The hand of a robot wrist tilts between two cheeks and holds the bearings of the tool's output shaft. Datum: where the tilt axis crosses the output axis.

- Cheeks, rounded to 87 mm radius about the tilt axis, stand 48.5 mm to the right and 57.5 mm to the left.
- Trunnions of 55 mm diameter end at 43 mm right and 52 mm left. The right one drives: six M10 on 38 mm and three 6 mm pins on 43 mm. The left one has eight M5 on 46 mm and is hollow: a 30 mm shaft runs through it to one mitre gear.
- The drive carries up to 900 Nm.
- Output bearings, outside diameters: 80 mm at 41.5 to 59.5 mm forward, and 100 mm at 95 to 108 mm, whose outer ring must be clamped by a cap with eight M5 on 113 mm. An O-ring of 2 mm cord round that ring seals the cap.
- Two mitre gears, 72 mm pitch diameter, mesh inside in oil. One is drawn on by a screw from the right, along the tilt axis.
- Unaged cast aluminium allows M10 screws only 22 kN. 1,200 a year.

The right-hand joint settles the material. Six M10 on a 19 mm radius need about 45 kN each to hold 6 x 45 x 0.15 x 0.019 = 0.77 kNm by friction. Threads in as-cast aluminium would allow half of that. In ductile iron the screws reach it, and the three pins cover the rest of the 900 Nm.

The shape is a short barrel along the tilt axis with a round nose forward, cast round one core. Its sides are faced at 46 and 55 mm, which leaves 2.5 mm to each cheek. Recesses 3 mm deep centre the trunnions.

The nose is bored from the front in steps of 100, 88 and 80 mm, so both bearing seats come from one side, and the mitre gears enter the same way. The front face lies 0.2 mm behind the outer ring, so the cap clamps the ring before it touches iron. A 14 mm hole on the right lets the draw screw through.

CAD program (CadQuery, mm):

```python
"""Tilt housing."""

import cadquery as cq

STOCK, LEAD_IN = 3, 0.5  # machining stock; chamfer on seats and ends
BEARING_FIT = 0.016
NIP = 0.2
DRAW_HOLE = 14
B32911 = (55, 80, 17)
RB7013 = (70, 100, 13)
NUP208 = (40, 80, 18)
HK3020 = (30, 37, 20)
WRIST_GROOVE = (2.5, 1.5)
CHEEK_R = 87
TILT_LEFT, TILT_RIGHT = -46, 55  # y of the two trunnion faces
TILT_FACE = 108
NOSE_R = 63
NOSE_FACE = TILT_FACE - NIP
CAP_BOLTS = (113, 8)
TRUNNION_SUNK = 3
TRUNNION_BOLTS, TRUNNION_DOWELS = ((38, 6, 10), (46, 8, 5)), (43, 3, 0)
TILT_FACED = 2 * CHEEK_R + 6  # the right side runs close to its cheek, so neck and flange are faced there too


def turned_x(points):
    """A solid turned about the x axis from points (x, radius)."""
    return cq.Workplane("XY").polyline(points).close().revolve(360, (0, 0, 0), (1, 0, 0))


def turned_y(points):
    """A solid turned about the y axis from points (radius, y)."""
    return cq.Workplane("XY").polyline(points).close().revolve(360, (0, 0, 0), (0, 1, 0))


def trunnion_seat(face, out):
    """The chamfered recess that takes a trunnion."""
    r = B32911[0] / 2 + BEARING_FIT
    floor = face - out * TRUNNION_SUNK
    return turned_y([(0, floor), (r, floor), (r, face - out * LEAD_IN), (r + LEAD_IN, face), (0, face)])


def blind_holes(points, d, depth, drill, drill_depth, tip=0.18):
    """Blind holes at the points of a workplane that looks out of the material."""
    profile = [(0, 0), (d / 2, 0), (d / 2, -depth)]
    if drill < d:
        profile += [(drill / 2, -depth), (drill / 2, -drill_depth)]
    profile.append((0, -drill_depth - tip * drill))
    bit = cq.Workplane("XZ").polyline(profile).close().revolve(360, (0, 0, 0), (0, 1, 0)).val()
    return points.eachpoint(lambda loc: bit.moved(loc), useLocalCoordinates=True)


# outside
barrel = (
    cq.Workplane("ZX", origin=(0, TILT_LEFT - STOCK, 0))
    .circle(56)
    .extrude(TILT_RIGHT - TILT_LEFT + STOCK)
)
nose = (
    turned_x([(10, 0), (10, 47), (CHEEK_R + 2, 47), (CHEEK_R + 4, NOSE_R), (NOSE_FACE, NOSE_R), (NOSE_FACE, 0)])
    .edges(cq.selectors.NearestToPointSelector((CHEEK_R + 4, 0, 0)))
    .fillet(3)
)
housing = barrel.union(nose)

# rooms
wrist_room = turned_x([(19, 0), (19, 25), (32, 41), (39, 41), (42, 37.5), (125, 37.5), (125, 0)])
tilt_room = turned_y([(0, -22), (24, -22), (42, -4), (42, 44), (0, 44)]).faces(">Y").edges().fillet(4)
gear_room = (  # lets the mitre gear in
    cq.Workplane("YZ", origin=(0, 1, 0)).rect(24, 82).extrude(39).edges("|X").fillet(9)
)
housing = housing.cut(wrist_room.union(tilt_room).union(gear_room))

# bearing seats in the nose
groove_r = RB7013[1] / 2 + WRIST_GROOVE[0]
groove_x = TILT_FACE - WRIST_GROOVE[1]
outer_r = (RB7013[1] - BEARING_FIT) / 2
outer_x = TILT_FACE - RB7013[2]
inner_r = (NUP208[1] + 0.01) / 2
inner_x = outer_x - 1.5
housing = housing.cut(
    turned_x(
        [
            (inner_x - 54.5, 0),
            (inner_x - 54.5, inner_r),
            (inner_x - LEAD_IN, inner_r),
            (inner_x, inner_r + LEAD_IN),
            (inner_x, 44),
            (outer_x, 44),
            (outer_x, outer_r),
            (groove_x - LEAD_IN, outer_r),
            (groove_x, outer_r + LEAD_IN),
            (groove_x, groove_r),
            (NOSE_FACE + 1, groove_r),
            (NOSE_FACE + 1, 0),
        ]
    )
)

# trunnion faces and seats
left = cq.Workplane("XZ", origin=(0, TILT_LEFT + TRUNNION_SUNK, 0))
right = cq.Workplane("ZX", origin=(0, TILT_RIGHT - TRUNNION_SUNK, 0))
housing = (
    housing.cut(cq.Workplane("XZ", origin=(0, TILT_LEFT, 0)).circle(TILT_FACED / 2).extrude(20))
    .cut(trunnion_seat(TILT_LEFT, -1))
    .cut(trunnion_seat(TILT_RIGHT, 1))
    .cut(right.circle((HK3020[1] - 1) / 2).extrude(-10))
)

# cap taps
cap_points = cq.Workplane("YZ", origin=(NOSE_FACE, 0, 0)).polarArray(CAP_BOLTS[0] / 2, 22.5, 360, CAP_BOLTS[1])
housing = housing.cut(blind_holes(cap_points, 5, 12, 4.2, 13.6))

# trunnion taps, dowels and draw hole
(left_circle, left_count, left_d), (right_circle, right_count, right_d) = TRUNNION_BOLTS
dowel_circle, dowel_count, dowel_start = TRUNNION_DOWELS
dowel_points = left.polarArray(dowel_circle / 2, dowel_start, 360, dowel_count)
housing = (
    housing.cut(left.polarArray(left_circle / 2, 30, 360, left_count).circle(left_d / 2).extrude(-22.5))
    .cut(right.polarArray(right_circle / 2, 22.5, 360, right_count).circle(right_d / 2).extrude(-8.5))
    .cut(blind_holes(dowel_points, 6, 8.5, 5.8, 9.5))
    .cut(left.circle(DRAW_HOLE / 2).extrude(-22.5))
)

# oil hole
housing = housing.cut(cq.Workplane("YZ", origin=(-56.2, 18, 0)).circle(5).extrude(15.7))

# one of the two dimples that line up when an axis stands at 0
mark_point = cq.Workplane("XZ", origin=(TILT_FACE - 8, -NOSE_R - 1, 0)).pushPoints([(0, 0)])
housing = housing.cut(blind_holes(mark_point, 3, 3, 3, 3, tip=0.3))

result = housing
```
